Take the top of a fixed 6.4 mm boss as z 0: a small pinion turns on a pin above it, and its toothed stub, 13 teeth of module 0.3 turned to 4.4 mm, fills z 0.05 to 1.4. The wheel that drives this stub must mesh lower down, beside the boss, with an 11-tooth pinion of module 0.3 and shift +0.5 whose teeth lie between z −3.45 and −2.1, 9.6 mm away, at a ratio of 4.82 and up to 0.38 N m and 670 rpm. Another gear, 8.4 mm across on that same far axis, starts at z −2.05, a 15.6 mm wheel below it ends at z −3.45, and a large one passes over at z 1.6; everything is greased, teeth can't be ground after hardening, and we make 20,000 servos a year with one wheel each.

Mesh and stub lie at different heights with the boss between them, so the wheel is a bell. Its rim has 53 teeth and is 1 mm thick, from z −3.25 to −2.25, 0.2 mm clear of the wheel below it and of the gear above it. The force there is only 0.38 / 0.00795 = 48 N.

A drum rises from the rim. Its 7.5 mm bore clears the boss by 0.55 mm all round, and its 10 mm outside clears the 8.4 mm gear by 0.4 mm. The web at the top is 1.25 mm thick and stays 0.15 mm above the boss, so that the pinion's end takes the thrust.

I turn the drum from 16MnCr5 bar, hold it by the drum to bore it, then broach, hob and harden. The broached hole is 0.01 mm tight on the stub's tips and countersunk from above, where the stub enters. The rim's teeth are 0.05 mm thin, as they stay unground.

The model, in build123d:

```python
"""Second wheel, with z = 0 on the rim's underside, which is z -3.25 in the brief."""

import math
from collections import namedtuple
from build123d import *

BASE = (Align.CENTER, Align.CENTER, Align.MIN)
LEAD_IN = 0.3
Teeth = namedtuple("Teeth", "module count shift tip_d backlash")
PINION_THIN = 0.02
WHEEL_THIN = 0.05
SECOND_WHEEL = Teeth(0.3, 53, -0.5, 16.2, WHEEL_THIN)
SECOND_PINION = Teeth(0.3, 13, 0.5, 4.75, PINION_THIN)
PRESSURE_ANGLE = 20


def pitch_r(teeth):
    return teeth.module * teeth.count / 2


def tip_r(teeth):
    return teeth.tip_d / 2


def root_r(teeth):
    return pitch_r(teeth) - teeth.module * (1.25 - teeth.shift)


STUB_PRESS = 0.01
MOUTH_ANGLE = 118
BORE_LEAD = 0.1
Pinion = namedtuple("Pinion", "teeth length stub_d stub_l pilot_d")  # the wheel's inner teeth end at pilot_d, clear of the hob's root fillets
SECOND = Pinion(SECOND_PINION, 5.8, 4.4, 1.35, 3.8)
SECOND_WHEEL_T = 1
DRUM_D, DRUM_BORE, DRUM_H, DRUM_WEB = 10, 7.5, 4.65, 1.25


def flank(teeth, outer, steps=4):
    """One involute flank of the gap that follows the tooth on +x, as (radius, degrees from the gap's middle)."""
    pressure = math.radians(PRESSURE_ANGLE)
    base = pitch_r(teeth) * math.cos(pressure)
    half_tooth = (teeth.module * (math.pi / 2 + 2 * teeth.shift * math.tan(pressure)) - teeth.backlash) / (2 * pitch_r(teeth))
    first, last = (math.sqrt(max(r / base, 1) ** 2 - 1) for r in (root_r(teeth), outer))
    rolls = [first + (last - first) * k / steps for k in range(steps + 1)]
    return [(base * math.hypot(1, t), math.degrees(math.pi / teeth.count - half_tooth - math.tan(pressure) + pressure + t - math.atan(t))) for t in rolls]


def tooth_gaps(teeth):
    """All the gaps of a gear that has a tooth on +x."""
    outer, root = tip_r(teeth) + teeth.module / 20, root_r(teeth)
    side = [Vector(r, 0).rotate(Axis.Z, angle) for r, angle in flank(teeth, outer)]
    foot = side[0].normalized() * root
    with BuildSketch() as gap:
        with BuildLine():
            if side[0].length > root + 0.001:
                Line(foot, side[0])
            Spline(*side)
            Line(side[-1], (outer + teeth.module, 0))
            mirror(about=Plane.XZ)
            ThreePointArc(foot, (root, 0), (foot.X, -foot.Y))
        make_face()
    with BuildSketch() as gaps:
        with PolarLocations(0, teeth.count, 180 / teeth.count):
            add(gap.sketch)
    return gaps.sketch


def stub_hole(pinion):
    """The broached hole that takes a pinion's stub: tight on the stub's tips, and clear of its roots."""
    with BuildSketch() as hole:
        Circle((pinion.stub_d - STUB_PRESS) / 2)
        add(tooth_gaps(pinion.teeth), mode=Mode.SUBTRACT)
        Circle(pinion.pilot_d / 2)
    return hole.sketch


def stub_mouth(pinion):
    """How far the countersink reaches: it points the inner teeth, which then find the stub's gaps."""
    return pinion.stub_d / 2 + BORE_LEAD / 2


teeth = SECOND_WHEEL
thickness = SECOND_WHEEL_T
pinion = SECOND
height = DRUM_H

top = height or thickness
with BuildPart() as wheel:
    with BuildSketch():
        Circle(tip_r(teeth))
        add(tooth_gaps(teeth), mode=Mode.SUBTRACT)
    extrude(amount=thickness)
    if height:
        Cylinder(DRUM_D / 2, height, align=BASE)
        chamfer(wheel.edges().group_by(Axis.Z)[-1], LEAD_IN)
        Cylinder(DRUM_BORE / 2, height - DRUM_WEB, align=BASE, mode=Mode.SUBTRACT)
    with Locations((0, 0, top)):
        CounterSinkHole(pinion.pilot_d / 2, stub_mouth(pinion), top, MOUTH_ANGLE)
    extrude(stub_hole(pinion), top, dir=(0, 0, 1), mode=Mode.SUBTRACT)

result = wheel.part
```
